An exoskeleton's sole is strapped under the wearer's own boot. On each side of the heel something has to stand up from the sole and hold the end of the ankle strap, so that the sole lifts with the foot.

- Mounting: the flat side face of an aluminium heel plate, with two M4 threads 8.5 apart on a line that leans 15° to the rear. Datum: the lower thread, 7.8 above the floor.
- The plate's underside is 4.8 below the datum.
- Strap: 25 mm webbing, fixed by one 4 mm rivet 72 from the datum along the same line.
- Load: up to 250 N outward at the rivet, when a caught sole is pulled free.
- The boot stands directly inboard, so nothing may project that way.
- Gravel, dust and kicks. Forty a year.

A pull outward at the rivet bends the post over its upper screw, 63.5 mm below. That section, 14 wide less a 4.5 hole, is the weakest. At 5 thick it has 39.6 mm³, and 250 N x 63.5 mm gives 401 MPa. It yields at about 310 N, which is why the material is 7075-T6, with a yield near 500. At 4 thick the same pull would give 627 MPa.

The post is a flat strip, so its inboard face lies flat against the plate's side and nothing of it projects toward the boot. It is laser-cut from 5 mm plate, holes included, which suits forty a year and needs no bending. The top is fully rounded around the strap's rivet, and the foot has 4 mm corners and ends 5 below the lower screw. There is no second rivet half way up: it would hold nothing, since the strap has its own at the top, and its inboard head would stand 2.4 toward the boot, where nothing may project.

The part in OpenSCAD (millimetres):

```openscad
// Heel post. It bears 310 N sideways at the strap's rivet before it yields.

$fn = 96;

CLEARANCE = 4.5;  // M4, ISO 273 medium
POST_T = 5;
POST_W = 14;
POST_L = 72;
POST_SCREWS = [0, 8.5];

eps = 0.01;

module outline() {
    r = 4;
    hull() {
        for (x = [-1, 1])
            translate([x * (POST_W / 2 - r), -5 + r]) circle(r);
        translate([0, POST_L]) circle(d = POST_W);
    }
}

module drill(y, d) {
    translate([0, y, -eps]) cylinder(d = d, h = POST_T + 2 * eps);
}

module post() {
    difference() {
        linear_extrude(POST_T) outline();
        for (y = POST_SCREWS) drill(y, CLEARANCE);
        drill(POST_L, 4.1);
    }
}

post();
```
